- The clasp of a toggle latch: it hooks over a lid and draws it down, and a finger at its lower end frees it with 20 N at most.
- Datum: its pivot, latch shut; up and inboard are positive.
- Link: 4 mm studs facing outward, tips 53.4 mm apart, on arms 47.4 mm over their outer faces.
- Lid: a catch rib 2 mm thick, 44 mm long and 5 mm high; its top is 46.5 mm up and 6.8 mm inboard. The recess round it is 58 mm wide.
- Body block to clear: 40 mm wide, standing 3.3 mm outboard, between 15 and 34 mm up.
- Tension when shut: 30 to 50 N, in spite of 0.3 mm of pivot play; up to 80 N when carried.
- Turns about 180° on its pivot. Indoors, 5,000 openings.
- One per box, 100,000 boxes a year.

The clasp has to be its own spring, since a rigid one would lose its tension to play and tolerances. Its back is a bowed plate, 2.2 mm thick, in impact-copolymer PP. The hook's face comes 1.3 mm short of the rib's top: 0.3 mm takes up play and 1 mm bends the clasp.

The hook ends in a 3.4 mm bead, 40 mm long, which drops behind the rib so that it cannot slide off outward. The bow also carries the back clear over the body's block.

Two cheeks, 2.8 mm thick, hold the 4.3 mm pivot holes, and the whole is 54 mm wide, so it fits the recess with 2 mm a side. A ramp inside each cheek leads the stud in. It stops 2.6 mm from the axis, short of the hole's edge, so the bearing stays whole.

It is injection moulded, with side pins for the holes and a slide behind the bead. The tail runs about 10 mm below the pivot for the finger.

CAD program (FreeCAD, mm):

```python
"""Latch clasp. With its pivot on the y axis. On the shut latch x runs up, leaning 1.5° outboard, and z runs inboard."""

from math import radians, tan
import FreeCAD as App
import Part
from FreeCAD import Vector

DRAFT = 1
PLAY = 0.3  # on the diameter of the pivot
PAST = 5  # how far a cut runs past what it cuts
STUD_D = 4
STUD_HOLE = STUD_D + PLAY
RAMP, RAMP_FROM = 27, 2.6  # a ramp in each cheek leads a stud in, and runs out short of its hole
CLASP_L, CLASP_T, CHEEK_T, CLASP_ROUND = 54, 2.2, 2.8, 2
CLASP_BACK = [(-7.8, -7.3), (24, -6.5), (47.3, -0.5)]
CHEEK_EDGE = [(-10.8, 1.5), (5, 7.5), (21.5, 0), (42, 3.2), (45, 12.5), (47.5, 12.5)]  # the tail is a little short, to turn clear of the link
HOOK_X, HOOK_R, BEAD_Z, BEAD_D, BEAD_L = 45, 7, 10.7, 3.4, 40

Y = Vector(0, 1, 0)


def slope(angle):
    return tan(radians(angle))


def extrude_side(back, edge):
    """A side profile (x, z), closed by an arc through `back` and lines along `edge`, extruded along y."""
    back = [Vector(x, -CLASP_L, z) for x, z in back]
    edge = [Vector(x, -CLASP_L, z) for x, z in edge]
    arc = Part.Arc(*back).toShape()
    lines = Part.makePolygon([back[-1], *edge, back[0]])
    return Part.Face(Part.Wire([arc, *lines.Edges])).extrude(Y * (2 * CLASP_L))


def extrude_section(points, x, length):
    """A section (y, z), extruded along x from `x`."""
    points = [Vector(x, y, z) for y, z in points]
    return Part.Face(Part.makePolygon([*points, points[0]])).extrude(Vector(length, 0, 0))


def round_corners(side, corners, r):
    """Fillet the edges along y that lie nearest to the corners (x, z)."""
    edges = [
        min(side.Edges, key=lambda edge: edge.CenterOfMass.distanceToPoint(Vector(x, 0, z)))
        for x, z in corners
    ]
    return side.makeFillet(r, edges)


def rib(side, length, parting):
    """An extruded side profile, cut to `length` thick at the parting, with draft below it."""
    box = side.BoundBox
    low = box.ZMin - 1
    half = length / 2
    foot = half - (parting - low) * slope(DRAFT)
    block = extrude_section(
        [(-foot, low), (foot, low), (half, parting), (-half, parting)],
        box.XMin - PAST,
        box.XLength + 2 * PAST,
    )
    return side.common(block)


def clasp_hollow():
    """The room between the clasp's cheeks, open at the tail."""
    back = [(x, z + CLASP_T) for x, z in CLASP_BACK]
    tail, top = CHEEK_EDGE[0][0] - 2, CHEEK_EDGE[-1][1] + 1
    hook = Part.makeBox(
        HOOK_R,
        2 * (CLASP_L + PAST),
        4 * top,
        Vector(HOOK_X, -CLASP_L - PAST, BEAD_Z - 2 * top),
    )
    hook = hook.rotated(Vector(HOOK_X, 0, BEAD_Z), Y, DRAFT)
    side = extrude_side(back, [(back[-1][0], top), (tail, top), (tail, back[0][1])]).cut(hook)
    side = round_corners(side, [back[-1]], HOOK_R - CLASP_T - 1)
    return rib(side, CLASP_L - 2 * CHEEK_T, top)


top = CHEEK_EDGE[-1][1]
side = extrude_side(CLASP_BACK, CHEEK_EDGE[::-1])
side = round_corners(side, [CLASP_BACK[-1]], HOOK_R)
side = round_corners(side, [CLASP_BACK[0], *CHEEK_EDGE[:4]], CLASP_ROUND)

cheek = CLASP_L / 2 - CHEEK_T - (top - RAMP_FROM) * slope(DRAFT)
flare = (top - RAMP_FROM) * slope(RAMP)
bead = Part.makeCylinder(BEAD_D / 2, BEAD_L, Vector(HOOK_X, -BEAD_L / 2, BEAD_Z), Y)
stud_hole = Part.makeCylinder(STUD_HOLE / 2, 2 * CLASP_L, Vector(0, -CLASP_L, 0), Y)
ramps = extrude_section(
    [(-cheek, RAMP_FROM), (cheek, RAMP_FROM), (cheek + flare, top), (-cheek - flare, top)],
    -STUD_HOLE / 2,
    STUD_HOLE,
)

result = rib(side, CLASP_L, top).cut(clasp_hollow()).fuse(bead).cut(stud_hole).cut(ramps).removeSplitter()
Part.show(result)
```
